- Carries and centres the cooled steel bowl of a centrifuge above the chamber's floor, and keeps heat from creeping up into it.
- Datum: bowl axis; z 0 is the bowl's inside floor.
- Bowl: 1 mm sheet with a central hole of 244 mm.
- Chamber floor: steel, top face at z −21, 4 mm thick, with three 3.1 mm holes 120° apart on a radius of 121 mm for 2.9 × 13 tapping screws from below.
- A plate 234 mm across must pass through the middle for service.
- A rubber boot is pushed over the top from above and must stay on and seal; it needs a standing edge up to z 6.
- Keep within a radius of 145 mm; a sensor stands beyond.
- Load: bowl, coil and foam, about 5 kg.
- −20 to +40 °C, spills, ethanol. 600 a year.

Five kilograms is nothing; heat decides the material. A ring of this section in HDPE passes about 0.45 × 0.0053 / 0.020 = 0.12 W/K from floor to bowl. Aluminium would pass over four hundred times that. HDPE also ignores ethanol and water, and a ring turns well from tube, with no mould to buy.

The bore is 235 mm, so the 234 mm plate passes. Outside, a shoulder 249 mm across carries the bowl's underside at z −1, and a spigot of 243.6 mm centres its hole with 0.2 mm of play all round. The wall is 7 mm at the foot, which leaves about 2.3 mm each side of the 2.3 mm pilot holes for the screws. They are 11 mm deep, and the screws reach in 9 mm.

These sizes hold at 20 °C, and HDPE moves about 0.15 mm per metre and kelvin. At +40 °C the spigot would be about 0.25 mm too big for the steel hole; that squeezes it by 0.1%, which it bears. At −20 °C its play grows to about 0.85 mm all round and the bore closes to 233.6 mm, so the chamber must warm up before the plate is drawn out.

Above the bowl the spigot carries on as a collar to z 6. A groove 1 mm deep, from z 1 to 4, holds the boot's bead, and a 0.6 mm chamfer lets the boot slide on.

CAD program (FreeCAD, mm):

```python
"""Bowl seat."""

from math import cos, radians, sin

import FreeCAD as App
import Part
from FreeCAD import Vector

BOWL_T = 1
BOWL_Z = 212
BOWL_HOLE = 122
FLOOR_Z = 191
SEAT_BORE = 117.5
SEAT_R = 124.5
SEAT_COLLAR = 6
SEAT_SCREW_R = 121
RING_SCREWS = (90, 210, 330)


def polar(radius, angle):
    return radius * cos(radians(angle)), radius * sin(radians(angle))


def turned(points):
    """A solid of revolution about Z through corners (r, z)."""
    corners = [Vector(r, 0, z) for r, z in points]
    face = Part.Face(Part.makePolygon(corners + corners[:1]))
    return face.revolve(Vector(0, 0, 0), Vector(0, 0, 1), 360)


SEAT_FOOT, SEAT_SPIGOT, SEAT_GROOVE = FLOOR_Z - BOWL_Z, BOWL_HOLE - 0.2, (1, 4)
SEAT_SIDE = [
    (SEAT_SPIGOT - 0.6, SEAT_COLLAR),
    (SEAT_SPIGOT, SEAT_COLLAR - 0.6),
    (SEAT_SPIGOT, SEAT_GROOVE[1]),
    (SEAT_SPIGOT - 1, SEAT_GROOVE[1]),
    (SEAT_SPIGOT - 1, SEAT_GROOVE[0]),
    (SEAT_SPIGOT, SEAT_GROOVE[0]),
    (SEAT_SPIGOT, -BOWL_T),
    (SEAT_R, -BOWL_T),
    (SEAT_R, SEAT_FOOT),
]

seat = turned([(SEAT_BORE, SEAT_FOOT), (SEAT_BORE, SEAT_COLLAR), *SEAT_SIDE])
screws = [
    Part.makeCylinder(2.3 / 2, 11, Vector(*polar(SEAT_SCREW_R, a), SEAT_FOOT))
    for a in RING_SCREWS
]

result = seat.cut(screws)
Part.show(result)
```
